Design the intermediate shaft of a barrier gearmotor, which carries up to 34 N m at 40 rpm from a releasable worm wheel to an 80-tooth, module 2 gear (shift −0.27, 95.45 mm centres, ratio 80:15). All positions run back from the front face of the front bearing. Two 20 × 42 × 12 bearings lie at 0–12 and 77–89 mm, with a 1 mm shim behind the first; the wheel's hub, bore 23, turns loose at 13–29 mm; a driver disc with a 24 mm hexagon is fast at 29.3–34.3 mm; the gear's teeth lie at 52–72 mm. A clutch sleeve of 26 mm bore slides behind the driver, moved by a 4 mm cross pin that travels from 42 to 46.1 mm. The pin sits in a 10 mm push rod inside the shaft, backed by a 9.4 mm spring that seats at 73.5 mm. Yearly need: 3,000, running in grease.

Everything but the rear bearing goes on from the front, so the diameters step up towards the teeth: 20, 22.94 for the loose hub, then 25.94 for the sleeve. Six flats, 23.94 across, are milled into the last step. Their ends stop the driver.

The 15 teeth are cut on the shaft itself, with +0.5 shift, which strengthens so small a pinion and suits the centres. They are 22 mm long and overlap the gear by 1 mm at each end.

A 10.2 mm bore takes rod and spring. The cross pin needs a slot 4.6 wide and 9.6 long, which leaves 0.8 mm beyond the pin at the front end of its travel and 0.7 mm at the rear. The two walls beside the slot share 34 N m at about 9 mm radius: 1,900 N on 187 mm² each, or 10 MPa.

I turn it from 16MnCr5 bar, mill, hob and case-harden it, then grind the seats. Hard journals suit the loose hub and the sliding sleeve.

The part in CadQuery (millimetres):

```python
"""Pinion shaft, with its axis on Z. The front bearing's front face is at z = 10, and the brief's positions run from there toward -Z."""

import math
import cadquery as cq


def polar(radius, angle):
    return radius * math.cos(math.radians(angle)), radius * math.sin(math.radians(angle))


B6004 = (20, 42, 12)
PINION_BEARING_Z = 10
PINION_REAR_Z = -79
SHIM = 1
BEARING_PRESS = 0.012
PRESSURE_ANGLE = 20
SPUR_MODULE = 2
PINION_TEETH = 15
PINION_SHIFT = 0.5
SPUR_BACKLASH = 0.1
HUB_BORE = 23
HUB_BACK = -19.2
HUB_PLAY = 0.1
RUNNING_PLAY = 0.06
DOG_BORE = 26
DRIVER_THICK, DRIVER_FLATS, DRIVER_PLAY = 5, 24, 0.06  # the flats carry the torque; they are not ground after hardening, so retaining compound fills the play
DRIVER_FRONT = HUB_BACK - HUB_PLAY
DRIVER_BACK = DRIVER_FRONT - DRIVER_THICK
CROSS_PIN_Z = -32
CLUTCH_SLOT_WIDTH, CLUTCH_SLOT_LENGTH, CLUTCH_SLOT_Z = 4.6, 9.6, CROSS_PIN_Z - 2
PINION_FRONT, PINION_BACK = -41, -63
ROD_BORE = 10.2
ROD_BORE_END = -63.5


def tip_diameter(module, teeth, shift):
    return module * (teeth + 2 + 2 * shift)


def involute(module, teeth, shift, backlash, tip, angle=PRESSURE_ANGLE):
    """The radius of the root, and points up a flank as (radius, degrees from the tooth's middle)."""
    alpha, pitch = math.radians(angle), module * teeth / 2
    base, root = pitch * math.cos(alpha), pitch + (shift - 1.25) * module
    foot, width = max(base, root + 0.38 * module), math.pi * module / 2 + 2 * shift * module * math.tan(alpha) - backlash

    def half(radius):
        lean = math.acos(base / radius)
        return math.degrees(width / 2 / pitch + math.tan(alpha) - alpha - math.tan(lean) + lean)

    return root, [(radius, half(radius)) for radius in (foot + (tip - foot) * (k / 4) ** 1.5 for k in range(5))]


def toothed(module, teeth, shift, backlash, z):
    """The outline of an involute wheel, with a tooth on +X."""
    tip, step = tip_diameter(module, teeth, shift) / 2, 360 / teeth
    root, flank = involute(module, teeth, shift, backlash, tip)
    foot, foot_half = flank[0]
    wheel = cq.Workplane("XY", origin=(0, 0, z)).moveTo(*polar(foot, -foot_half))
    for at in (k * step for k in range(teeth)):
        rising, falling = [polar(r, at - half) for r, half in flank], [polar(r, at + half) for r, half in flank[::-1]]
        wheel = (
            wheel.spline(rising[1:], includeCurrent=True)
            .threePointArc(polar(tip, at), falling[0])
            .spline(falling[1:], includeCurrent=True)
            .threePointArc(polar(root, at + step / 2), polar(foot, at + step - foot_half))
        )
    return wheel.wire()


PINION_SHOULDER = PINION_BEARING_Z - B6004[2] - SHIM
PINION_REAR_SHOULDER, PINION_TAIL, PINION_JOURNAL = PINION_REAR_Z + B6004[2], PINION_REAR_Z + 0.5, B6004[0] + BEARING_PRESS


def pinion_shaft_profile(stock=0):
    """Its outside from the front to the rear, with stock on the ground seats."""
    journal, hub, dog = PINION_JOURNAL / 2 + stock, (HUB_BORE - RUNNING_PLAY) / 2 + stock, (DOG_BORE - RUNNING_PLAY) / 2 + stock
    tip, nose = tip_diameter(SPUR_MODULE, PINION_TEETH, PINION_SHIFT) / 2, PINION_BEARING_Z - 0.2
    return [
        (journal - 1, nose), (journal, nose - 1), (journal, PINION_SHOULDER), (hub - 0.5, PINION_SHOULDER), (hub, PINION_SHOULDER - 0.5),
        (hub, DRIVER_FRONT), (dog - 0.4, DRIVER_FRONT), (dog, DRIVER_FRONT - 0.4), (dog, PINION_FRONT), (tip - 1, PINION_FRONT), (tip, PINION_FRONT - 1),
        (tip, PINION_BACK + 1), (tip - 1, PINION_BACK), (DOG_BORE / 2, PINION_BACK), (DOG_BORE / 2, PINION_REAR_SHOULDER),
        (journal, PINION_REAR_SHOULDER), (journal, PINION_TAIL + 1), (journal - 1, PINION_TAIL),
    ]


profile = pinion_shaft_profile()
shaft = (
    cq.Workplane("XZ")
    .polyline([(0, ROD_BORE_END), (ROD_BORE / 2, ROD_BORE_END), (ROD_BORE / 2, profile[0][1]), *profile, (0, PINION_TAIL)])
    .close()
    .revolve(360, (0, 0, 0), (0, 1, 0))
)

# the gaps between the teeth
wheel = toothed(SPUR_MODULE, PINION_TEETH, PINION_SHIFT, SPUR_BACKLASH, PINION_BACK).extrude(PINION_FRONT - PINION_BACK)
gaps = cq.Workplane("XY", origin=(0, 0, PINION_BACK)).circle(DOG_BORE).extrude(PINION_FRONT - PINION_BACK).cut(wheel)

# six flats for the driver
flats = (
    cq.Workplane("XY", origin=(0, 0, DRIVER_BACK))
    .circle(DOG_BORE)
    .polygon(6, (DRIVER_FLATS - DRIVER_PLAY) / math.cos(math.radians(30)))
    .extrude(DRIVER_THICK)
)

# the slot in which the cross pin slides
slot = (
    cq.Workplane("YZ")
    .center(0, CLUTCH_SLOT_Z)
    .slot2D(CLUTCH_SLOT_LENGTH, CLUTCH_SLOT_WIDTH, 90)
    .extrude(DOG_BORE, both=True)
)

result = shaft.cut(gaps).cut(flats).cut(slot)
```
